On a shaker platform, a microplate is pressed against a stop at one short side by a spring at the other. Design the stop.

- Datum: the line where the plate's end rests (x = 0, rail toward +x), at the middle of the short side, on the platform.
- Plate base: 127.76 x 85.48 mm, +-0.25, corners of 3 mm radius. This base is 2.41 mm high or more; the whole plate, narrower above it, is 10.5 mm high or more.
- The spring pushes with 12 N at y = 0. At the spring's end two stops, 86.3 mm apart, flank the plate's long sides; nothing else holds it.
- A 250 g plate pulls with up to 6.2 N in every direction in turn, 25 times a second, and must not rattle.
- It is pressed in from above by hand. The long sides stay free for fingers.
- Screws of 2.9 mm come through the platform at (3.55, +-28) and reach 8 mm up.
- Room: x to 6.8, y = +-52.
- Up to 70 C, wiped with ethanol. 8,000 a year.

One spring has to stop play in two directions. So the plate rests on a pad that is off the middle, at y = 38. The spring then turns it until its sides touch a leg at this end and one at the other. The legs are 86.3 mm apart, 0.82 mm wider than the plate, which allows 0.4 degrees. The couple of 12 x 38 N mm over about 122 mm gives each leg 3.7 N.

As the plate turns, its far corner swings toward the rail by about 0.52 mm, and a plate of only 85.23 mm swings by 0.68 mm. The wall therefore stands back 0.8 mm everywhere but at the pad. At 0.6 mm, a plate narrower than about 85.36 mm would meet the wall first and keep up to 0.13 mm of play across, so the narrowest plates could rattle. The screw holes stay at x = 3.55, with 1.55 mm of acetal between them and the wall's face. The narrowest plates have still to be tested.

Acetal slides well, stands ethanol and 70 C, and can be moulded in quantity. The rail is 11 mm high, and its legs reach only 4.7 mm along the long sides, which leaves room for fingers. A 0.7 mm chamfer on top leads the plate in. The inside is cored from below to walls of about 2 mm, so it shrinks evenly; 2.4 mm holes take the screws.

The model, in build123d:

```python
"""Fixed rail."""

from functools import cache
from math import radians, tan
from build123d import *

NEST = (128.4, 86.3)
RAIL_W, RAIL_L, RAIL_H, RAIL_LEG, RAIL_WALL, RAIL_SCREW = 6.5, 103, 11, 4.7, 2, 28
RAIL_BACK = 0.8  # the wall stands back so far, as a plate that turns on the pad swings its far corner up to 0.68 toward it
PAD_Y = 38  # pushed against a pad so far off its middle, a plate turns until two legs clamp it across
RAIL_MIDDLE = 3.55  # of the hollows and holes, where the platform's screws come through
SPRING_W = 48
TONGUE_W = 44
SPRING_X = 4.3
SPRING_SLOT = 2.3
UP = (Align.CENTER, Align.CENTER, Align.MIN)


def slope(angle):
    return tan(radians(angle))


def block(w, d, r, z0, z1, angle=0.6):
    """A rounded block, w x d at z0, that narrows toward z1 by its draft."""
    with BuildPart() as part:
        with BuildSketch():
            RectangleRounded(w, d, r) if r else Rectangle(w, d)
        extrude(amount=abs(z1 - z0), taper=angle)
    return Location((0, 0, z0), (0, 180 * (z1 < z0), 0)) * part.part


def boss(d, z0, z1, angle=0.6):
    """A round boss, d across at z0, that widens toward z1 by its draft; a negative angle gives a core pin."""
    with BuildPart() as part:
        Cone(d / 2, d / 2 + abs(z1 - z0) * slope(angle), abs(z1 - z0), align=UP)
    return Location((0, 0, z0), (0, 180 * (z1 < z0), 0)) * part.part


def rail_hollows(sprung):
    """Cored from below; a spring rail has a window for its spring's tongue."""
    top, slot = RAIL_H - RAIL_WALL, RAIL_W - RAIL_BACK - 2 * RAIL_WALL + 0.2
    leg = (RAIL_L - NEST[1]) / 2 - 2 * RAIL_WALL
    with BuildPart() as hollows:
        if sprung:
            with Locations((SPRING_X - SPRING_SLOT / 2, 0)):
                add(block(SPRING_SLOT + 0.2, SPRING_W + 1, 0, 0, top))
            add(block(SPRING_X + SPRING_SLOT / 2, TONGUE_W + 1, 0, 0, top))
        else:
            with Locations((RAIL_MIDDLE, 0)):
                add(block(slot, SPRING_W + 1, 0, 0, top))
        for s in (-1, 1):
            with Locations((RAIL_MIDDLE, s * (RAIL_SCREW + 9.5))):
                add(block(slot, 12.5, 0, 0, top))
            with Locations(((RAIL_W - RAIL_LEG) / 2, s * (RAIL_L + NEST[1]) / 4)):
                add(block(RAIL_W + RAIL_LEG - 2 * RAIL_WALL, leg, 1.5, 0, top))
            with Locations((RAIL_MIDDLE, s * RAIL_SCREW)):
                add(boss(2.4, 0, top, -0.6))
    return hollows.part


@cache
def rail(sprung):
    """Embraces a plate's short side: x = 0 is the nest's end, where a fixed rail has its pad."""
    with BuildPart() as part:
        with BuildSketch() as plan:
            with Locations((-RAIL_LEG, 0)):
                Rectangle(RAIL_LEG + RAIL_W, RAIL_L, align=(Align.MIN, Align.CENTER))
            fillet(plan.vertices().group_by(Axis.X)[-1], 3.5)
            with Locations((RAIL_BACK, 0)):
                Rectangle(2 * RAIL_LEG, NEST[1], align=(Align.MAX, Align.CENTER), mode=Mode.SUBTRACT)
            if not sprung:
                Polygon((RAIL_BACK, PAD_Y - 4), (RAIL_BACK, NEST[1] / 2), (0, NEST[1] / 2), (0, PAD_Y), align=None)
        extrude(amount=RAIL_H, taper=0.6)
        chamfer(part.edges().group_by(Axis.Z)[-1], 0.7)  # lead-in
        add(rail_hollows(sprung), mode=Mode.SUBTRACT)
    return part.part


result = rail(sprung=False)
```
